Three pulleys stand in a row on a gym's floor beam, and the middle one must sit higher because a cable passes below it. This part lifts the middle pulley's holder.

- Beam: flat top, 45 mm wide; this is the datum.
- Cable: 5 mm thick, running along the beam's centreline with its centre 12 mm above the top. It must not touch anything.
- Pulley holder: flat base 32 mm across the beam and 40 mm along it, with legs centred 14.5 mm either side of the centreline.
- The holder's base may be up to 25 mm above the beam.
- Load: 1,840 N upward, shared by the two legs.
- 3,000 a year, for indoor use.

The cable runs exactly where a solid block would stand, so the riser is a short piece of rectangular tube laid along the beam, and the cable goes through it. Stock 40 x 20 x 2 mm S235 tube is sawn to 40 mm, the length of the holder's base, then welded at top and bottom and powder coated.

Inside, the tube is open from 2 to 18 mm above the beam. The cable occupies 9.5 to 14.5 mm, which leaves 3.5 mm above it and 7.5 mm below. A tube 15 mm high with a 1.5 mm wall would have its roof at 13.5 mm and foul the cable.

The holder's legs stand 4.5 mm inside the middle of the tube's side walls. Taking the 2 mm roof alone, 920 N x 4.5 mm on 26.7 mm³ gives 155 MPa, below the 235 MPa yield.

CAD program (CadQuery, mm):

```python
"""Fork riser.

The origin is the tube's centre; z runs along the beam and y up, so the beam's top lies at y = -10.
"""

import cadquery as cq

PERCH = (40, 20, 2)
FORK_WIDTH = 40

w, h, wall = PERCH

# The face of a rectangular tube
outer = cq.Sketch().rect(w, h).vertices().fillet(2 * wall)
inner = cq.Sketch().rect(w - 2 * wall, h - 2 * wall).vertices().fillet(wall)

# Stock along z, its ends cut square
start = -FORK_WIDTH / 2

tube = cq.Workplane("XY", origin=(0, 0, start)).placeSketch(outer).extrude(FORK_WIDTH)
bore = cq.Workplane("XY", origin=(0, 0, start)).placeSketch(inner).extrude(FORK_WIDTH)

result = tube.cut(bore)
```
